An electric actuator steers a rover's wheel by pushing a toothed rack past a gear. Design the rack. Datum: the rod's axis, abreast of the gear at mid-travel; x along the rod.

- The rod's end face is at x = 76, with an M6 thread. Peak push is 1,900 N.
- Gear: module 1.5, 20°, 50 teeth, 10 mm wide, from 29 to 39 mm below the rod. Pitch line 7.5 mm to one side.
- Travel ±59 mm in use, ±63.5 to the actuator's ends; teeth must stay in mesh throughout.
- On the other side it carries a profile rail, 9 × 210 mm, centred at x = −18 and 29 mm below the rod. Underside 6.5 mm from the rod's axis; M3 every 20 mm.
- The actuator's tube reaches 13.5 mm below the rod and passes over the rack.
- Open to sand. Six a year.

The rack has to run back under the actuator that pushes it, so it is an L: a toothed bar below the tube and a post at the outer end that takes the rod.

The teeth are the weak point, and the post comes next. On the post the push acts 23 mm above the bar: 1,900 × 23 = 43,700 N mm on a 12 × 11 mm section, or 181 MPa. A tooth sees about 1,900 / (10 × 1.5 × 0.485) = 261 MPa. Both suit 42CrMo4, bought quenched and tempered at 30 HRC. It is milled and the teeth are cut, with no heat treatment after that to bend a long thin bar. Nickel plating keeps rust off.

Thirty-six tooth gaps cover 170 mm. That outlasts the whole stroke, with 21 mm left at each end for the mesh.

The rail sits in a 1 mm step, whose shoulder holds it straight while its ten screws clamp it. The threads are blind, so they do not break into the front face.

The part in CadQuery (millimetres):

```python
"""Right rack. x along the rod, whose axis lies at y = 0, z = 95; teeth toward -y; the dog-leg at its outer end is screwed to the rod."""

import math
import cadquery as cq

CLEAR = {3: 3.4, 4: 4.5, 5: 5.5, 6: 6.6}  # ISO 273 medium
MODULE = 1.5
BACKLASH = 0.12
GEAR_Z = 56
GEAR_W = 10
RACK_BACK, RACK_H, RACK_END, RACK_TAIL, RACK_POST, RACK_GAPS = 7.5, 16, 76, 123, 11, 36  # teeth and rail outlast the actuator's whole stroke
RAIL_L = 210
RAIL_W = 9
RAIL_PITCH = 20
RAIL_SEAT = 1
RAIL_Z = 66
ROD_Z = 95


def block(x, y, z):
    """A block between two x, two y and two z."""
    return (
        cq.Workplane("XY")
        .box(x[1] - x[0], y[1] - y[0], z[1] - z[0], centered=False)
        .translate((x[0], y[0], z[0]))
    )


GEAR_TOP = GEAR_Z + GEAR_W
RACK_FRONT, DOG_LEG_FRONT = 4, 5.5  # the faces of the bar and of its dog-leg lie behind the teeth's roots
RACK_GAP_XS = [(k + 0.5 - RACK_GAPS / 2) * math.pi * MODULE for k in range(RACK_GAPS)]
RAIL_X, RAIL_Y = RAIL_L / 2 - RACK_TAIL, RACK_BACK - RAIL_SEAT  # middle of the rail's underside

tip, root, slope = -RACK_BACK - MODULE, -RACK_BACK + 1.25 * MODULE, math.tan(math.radians(20))
half = lambda y: (math.pi * MODULE / 2 + BACKLASH) / 2 - (y + RACK_BACK) * slope
nose, top = RACK_END + RACK_POST, GEAR_Z + RACK_H

side = [(-RACK_TAIL, GEAR_Z), (nose, GEAR_Z), (nose, ROD_Z + 8), (RACK_END, ROD_Z + 8), (RACK_END, top), (-RACK_TAIL, top)]
rack = (
    cq.Workplane("XZ")
    .polyline(side)
    .close()
    .extrude(RACK_BACK, both=True)
    .edges("|Y and (<X or <Z)")
    .fillet(1)
    .edges("|Y and >X and >Z")
    .fillet(2)
    .edges(cq.selectors.NearestToPointSelector((RACK_END, 0, top)))
    .fillet(3.2)
    .cut(block((-RACK_TAIL, RACK_END), (tip, -RACK_FRONT), (GEAR_Z, ROD_Z)))
    .cut(block((RACK_END, nose), (tip, -DOG_LEG_FRONT), (GEAR_Z, ROD_Z + 8)))
)

land = (
    block((-nose, nose), (tip, 0), (GEAR_Z, GEAR_TOP))
    .edges("|Y and >X and <Z")
    .fillet(1)
)
corner = (
    cq.Workplane("XZ")
    .polyline([(RACK_END - 5, GEAR_Z), (nose - 2, GEAR_Z), (nose - 2, top), (RACK_END, top), (RACK_END, GEAR_TOP), (RACK_END - 5, GEAR_TOP)])
    .close()
    .extrude(DOG_LEG_FRONT)
    .edges(cq.selectors.NearestToPointSelector((RACK_END, -DOG_LEG_FRONT / 2, GEAR_TOP)))
    .fillet(3.2)
)
rack = rack.union(land).union(corner)

rack = rack.cut(block((-RACK_TAIL, nose), (RAIL_Y, RACK_BACK), (RAIL_Z - RAIL_W / 2, ROD_Z + 8)))  # the rail lies on this shoulder
rail_holes = (
    cq.Workplane("XZ", origin=(RAIL_X, RAIL_Y, RAIL_Z))
    .rarray(RAIL_PITCH, 1, RAIL_L // RAIL_PITCH, 1)
    .circle(3 / 2)
    .extrude(7.5)
)
gap = (
    cq.Workplane("XY", origin=(0, 0, GEAR_Z))
    .polyline([(-half(tip), tip), (half(tip), tip), (half(root), root), (-half(root), root)])
    .close()
    .extrude(RACK_H)
    .val()
)
gaps = (
    cq.Workplane("XY")
    .pushPoints([(x, 0) for x in RACK_GAP_XS])
    .eachpoint(lambda loc: gap.moved(loc))
)
rod_hole = (
    cq.Workplane("YZ", origin=(RACK_END, 0, ROD_Z))
    .circle(CLEAR[6] / 2)
    .extrude(RACK_POST)
)

result = rack.cut(rail_holes).cut(gaps).cut(rod_hole)
```
